At each end of a gripper's frame bar, one carrier spreads two sprung suction cups to either side. 40 a year. Origin on the gripper's centre; x along the bar, y across it.

- Bar: 30 mm wide, ending at x 124. M3 screws come up from below at x 106, y ±9, and reach 3 mm past its top. Pins of 3 mm, at (100, 10) and (112, −10), stand 3 mm proud.
- Cup stems: M14 threaded bodies at x 122, y ±50, each clamped by two nuts 21 mm across flats.
- A 5 mm sensor barrel may stand at x 99, y 0.
- Worst load: 157 N upward on one cup.
- Keep it thin and light.

The screws reach 3 mm past the bar and the pins stand as high, so 3 mm sheet takes both without anything sticking out. It is laser cut, then drilled and tapped from below, and nickel plated.

The weakest place is the line of screw and pin holes. There 21 mm of width shrinks to 14.7 mm, and the load acts 41 mm out: 157 N × 41 mm = 6.4 N m on 22 mm³ is about 290 MPa, or 310 with the twist from the stem's 16 mm offset. Mild steel of 235 MPa would yield, so I use S355. The margin is thin, but this load comes only when the lift stalls on one cup.

Each stem sits in a 14.3 mm hole with a 12 mm radius round it, which leaves 4.85 mm of ring. Straight flanks run from there to the middle. A 7 mm notch clears the sensor. Both ends of the bar have the same pin pattern when turned half round, so one piece fits either.

The part in CadQuery (millimetres):

```python
"""Cup strip."""

import math
import cadquery as cq

LEAD_IN = 0.4
PEG_HOLE = 3.3
FRAME_W = 30
CUP_X = 122
CUP_Y = 50  # one cup stands at y 50, the other at y -50
SHEET_T, STRIP_IN, STRIP_R = 3, 95, 12
STRIP_OUT, STRIP_WAIST, STRIP_EYE, STRIP_NOTCH, STRIP_SCREWS = 116, 28, 14.3, 7, [(106, 9), (106, -9)]
STRIP_PINS = [(100, 10), (112, -10)]  # they end flush with the strip
SENSOR_X = -99


def flank(x, y, way):
    """The point where a line from (x, y) touches the round end about the eye."""
    dx, dy = x - CUP_X, y - CUP_Y
    angle = math.atan2(dy, dx) + way * math.acos(STRIP_R / math.hypot(dx, dy))
    return CUP_X + STRIP_R * math.cos(angle), CUP_Y + STRIP_R * math.sin(angle)


inner, outer = (STRIP_IN, FRAME_W / 2), (STRIP_OUT, STRIP_WAIST)

piece = (
    cq.Workplane("XY")
    .moveTo(STRIP_IN, 0)
    .lineTo(*inner)
    .lineTo(*flank(*inner, -1))
    .threePointArc((CUP_X, CUP_Y + STRIP_R), flank(*outer, 1))
    .lineTo(*outer)
    .lineTo(STRIP_OUT, 0)
    .close()
    .extrude(SHEET_T)
    .mirror("XZ", union=True)
)

piece = (
    piece.faces(">Z").workplane(origin=(0, 0, 0))
    .pushPoints([(CUP_X, CUP_Y), (CUP_X, -CUP_Y)])
    .hole(STRIP_EYE)
    .pushPoints([(STRIP_IN, 0)])
    .slot2D(2 * (-SENSOR_X - STRIP_IN) + STRIP_NOTCH, STRIP_NOTCH)
    .cutThruAll()
)

# peg holes, with a lead-in at the underside
piece = (
    piece.faces(">Z").workplane(origin=(0, 0, 0))
    .pushPoints(STRIP_PINS)
    .hole(PEG_HOLE)
    .faces("<Z")
    .edges("%CIRCLE")
    .edges(cq.selectors.RadiusNthSelector(0))
    .chamfer(LEAD_IN)
)

result = (
    piece.faces(">Z").workplane(origin=(0, 0, 0))
    .pushPoints(STRIP_SCREWS)
    .hole(2 * 1.5)
)
```
